An 8 mm nozzle hose runs along the underside of a drone's rear arms and has to be held there, one point to an arm.

The place is a flat round pad, 7 mm across, that faces down. In its middle is an M3 thread, and the screw has a button head 5.7 mm wide and 1.65 mm high. The hose runs along the arm, straight below the screw. Growers change hoses in the field, so the hose must go in and out by hand with the screw left alone.

Load is the hose's own weight and the shaking of flight. Expect sun, pesticide and wash water. There are 25 mm free below the pad. 6,000 a year.

The hose should snap in, so the part is a small open jaw in unfilled PA6, which can flex without cracking. It is injection moulded along the hose's direction, with a side pin for the screw hole.

The base is 2 mm thick and has a 3.4 mm hole. The screw's head sits inside the jaw, in a space 6.4 mm wide, and the hose lies directly against it. That puts the hose's axis about 7.6 mm below the pad and keeps the clip down to 11.4 mm in height.

At the hose's middle the jaw is 8.2 mm wide; below it the lips close to 6.8 mm. Each lip therefore overlaps the hose by 0.6 mm, enough to hold it and little enough to press past by thumb. The lips flare outward at their tips to guide the hose in. A length of 8 mm along the arm just covers the pad.

The part in build123d (millimetres):

```python
"""Arm hose clip. Takes the 8 mm nozzle hose under a rear arm. Y points down from the pad, Z along the hose."""

import math
from build123d import *

DRAFT = 1
RIB_DRAFT = 0.6
M3_CLEAR = 3.4
HOSE_D = 8
CUT = Mode.SUBTRACT
Y = Vector(0, 1, 0)
Z = Vector(0, 0, 1)


def slope(length, angle=DRAFT):
    return length * math.tan(math.radians(angle))


def outline(points, plane=Plane.XY, radius=0):
    """A closed sketch through the points, with rounded corners."""
    if sum(a[0] * b[1] - a[1] * b[0] for a, b in zip(points, points[1:] + points[:1])) < 0:
        points = points[::-1]
    with BuildSketch(plane) as sketch:
        Polygon(*points, align=None)
        if radius:
            fillet(sketch.vertices(), radius)
    return sketch.sketch


def both_sides(half):
    return half + [(-x, y) for x, y in half[::-1]]


def drafted(sketch, up, down=0, plane=Plane.XY, taper=DRAFT, mode=Mode.ADD):
    """Extrudes a sketch from its parting plane with draft, one way or both."""
    solid = Solid.extrude_taper(sketch.face(), Z * up, taper)
    if down:
        solid = solid.fuse(Solid.extrude_taper(sketch.face(), Z * down, taper).mirror(Plane.XY))
    add(plane * solid, mode=mode)


def pin(at, way, d, length, taper=0):
    """A round boss or hole of diameter d at its start; it narrows with a positive taper."""
    plane = Plane(at, z_dir=way)
    return Solid.make_cone(d / 2, d / 2 - slope(length, taper), length, plane) if taper else Solid.make_cylinder(d / 2, length, plane)


jaw = [(5.4, 0), (5.8, 7.6), (5, 11.4), (4, 11.4), (3.4, 10.2), (HOSE_D / 2 + 0.1, 7.6), (3.2, 4.8), (3.2, 2)]
with BuildPart() as clip:
    drafted(outline(both_sides(jaw)), 4, 4, taper=RIB_DRAFT)
    add(pin((0, -1, 0), Y, M3_CLEAR, 4), mode=CUT)

result = clip.part
```
